Six M3 screws come through a robot wrist's gear cup from the front and need something to pull against, in very little room. Measure from the rear face of the cup's boss, which is Ø21: the screws, on Ø14, reach 3.2 mm behind it, and the gear's turning cam begins at 4 mm. Two Ø2.5 pins, opposite each other on Ø15.5 and each midway between two screws, reach 3 mm behind it and must key this part too. A Ø9 tube that reports the joint's angle is to be bonded in the centre. Each screw pulls 2.8 kN, and the clamped parts dish slightly, which bends this one as well. Grease surrounds it. The cup's inside, Ø35, leaves space around. 300 a year.

One ring takes the place of six nuts, which would foul the tube: a 5.5 mm nut on Ø14 reaches in to 4.25 mm radius, and the tube needs 4.5 mm. It is Ø22 and 3.5 mm thick, which leaves 0.5 mm to the turning cam. The screws engage 3.2 mm of thread, a little over six turns.

So thin a ring has to be strong. As the clamped parts dish, I estimate about 290 MPa in it, still to be tested. Aluminium 6061 yields at about 275 MPa; cold-drawn C45 steel yields at about 400. The ring is turned, drilled, tapped and reamed, then blackened against rust.

The middle is bored to 9.03 mm, which gives the Ø9 tube a thin, even film of adhesive over 2.9 mm, between the 0.3 mm chamfers at its ends. Between this bore and the threads 1 mm of steel remains.

The pin holes are Ø2.52, a sliding fit, so the ring goes on by hand over pins that are already held in front.

CAD program (FreeCAD, mm):

```python
"""Small nut ring. The rear face of the cup's boss is at z = 24.5, and +Z points back to the cam."""

import math
import FreeCAD as App
import Part
from FreeCAD import Vector

GEAR_BACK = 33
OUTPUT_TUBE_D = 9
PIN_FIT = 0.02

cup_l, boss_t = 11, 2.5
hub_pcd, hub_n, hub_m = 14, 6, 3
pin_d, pin_pcd = 2.5, 15.5
nut_d, nut_t = 22, 3.5

cup_z = GEAR_BACK - cup_l
nut_z, nut_back = cup_z + boss_t, cup_z + boss_t + nut_t


def polar(r, angle, z=0):
    return Vector(r * math.cos(math.radians(angle)), r * math.sin(math.radians(angle)), z)


def circle(pcd, count, start=0):
    """The points of a bolt circle."""
    return [polar(pcd / 2, start + k * 360 / count) for k in range(count)]


def hub_circle():
    return circle(hub_pcd, hub_n)


def hub_pins():
    """Two pins between the hub screws key flexspline, nut ring and flange to the hub."""
    return circle(pin_pcd, 2, 180 / hub_n)


def ring(bore, outside, z0, z1, edge=0.3):
    base = Vector(0, 0, z0)
    body = Part.makeCylinder(outside / 2, z1 - z0, base).cut(Part.makeCylinder(bore / 2, z1 - z0, base))
    rims = [e for e in body.Edges if isinstance(e.Curve, Part.Circle)]
    return body.makeChamfer(edge, rims)


def drilled(piece, *holes):
    """A turned piece with through holes: (places, diameter) for each kind."""
    drills = [Part.makeCylinder(d / 2, 2 * GEAR_BACK, p) for points, d in holes for p in points]
    return piece.cut(drills)


nut_ring = ring(OUTPUT_TUBE_D + 0.03, nut_d, nut_z, nut_back)

result = drilled(nut_ring, (hub_circle(), hub_m), (hub_pins(), pin_d + PIN_FIT))
Part.show(result)
```
